A pallet stacker's lift mast has two upright steel channels that are bolted to the chassis side plates. Before the bolts go in, each channel must stand at its right height by itself while fitters pick the shims behind it. Design the support under one channel.

- Channel foot: 50 mm wide, 130 mm deep, level, 40 mm above the floor.
- Side plate: its inner face is 2 mm outboard of the channel's back. It reaches down to 28 mm above the floor.
- Cross beam: its front face is 3 mm behind the channel's rear flange, and it spans 28 to 78 mm above the floor.
- Load: half of the 130 kg mast, about 0.65 kN, during assembly. The bolts carry the working loads.
- Keep at least 25 mm clear of the floor.
- 600 a year.

The seat has to give a level face at 40 mm and needs little strength, so a flat plate does it. I cut it by laser from 12 mm S355, which puts its underside at 28 mm, level with the bottom of the side plate.

It is 52 mm wide and 128 mm deep. The width covers the channel's 50 mm and the 2 mm shim gap, so the outer edge meets the side plate. The rear edge meets the cross beam. Welds along these two edges hold it, and 0.65 kN is a small load for them. But square edges would leave no room for them: on top the channel leaves only 2 mm at the side plate and 3 mm at the beam, and underneath all three pieces end flush at 28 mm. So both edges have a 5 mm bevel at 45 degrees on the underside, welded from below and left less than 3 mm proud, which keeps the 25 mm over the floor. The blanks stay alike; left and right seats are bevelled on opposite faces. The program builds the right one.

The front edge stops 5 mm behind the channel's front. There are no holes: the channel only stands here and can be moved until its shims fit. The piece is tumbled before welding to take off the sharp edges, and painted with the chassis.

CAD program (build123d, mm):

```python
"""Mast seat. The mast channel stands on it while it is shimmed and bolted.

x runs outward from the truck's centre line, y back from its nose; z = 0 is the seat's underside, 28 mm above the floor.
This is the right seat; the left one is its mirror image, bevelled on the blank's other face.
"""

from build123d import *

RAIL_X = 368
RAIL_FRONT = 265
RAIL_DEPTH = 130
RAIL_WIDTH = 50
RAIL_FOOT = 40
RAIL_BACK = RAIL_FRONT + RAIL_DEPTH
MAST_SHIM_T = 2
FRAME_X = RAIL_X + MAST_SHIM_T
CLEARANCE = 28
BEAM_Y = RAIL_BACK + 3
WELD_BEVEL = 5  # welded from below, less than 3 proud
ADD = Mode.ADD


def block(xs, ys, zs, mode=ADD):
    """A box between two values on each axis."""
    with Locations(tuple(sum(span) / 2 for span in (xs, ys, zs))):
        Box(*(abs(b - a) for a, b in (xs, ys, zs)), mode=mode)


with BuildPart() as seat:
    block((RAIL_X - RAIL_WIDTH, FRAME_X), (RAIL_FRONT + 5, BEAM_Y), (0, RAIL_FOOT - CLEARANCE))
    underside = seat.edges().group_by(Axis.Z)[0]
    chamfer([underside.sort_by(axis)[-1] for axis in (Axis.X, Axis.Y)], WELD_BEVEL)  # at the side plate and at the beam

result = seat.part
```
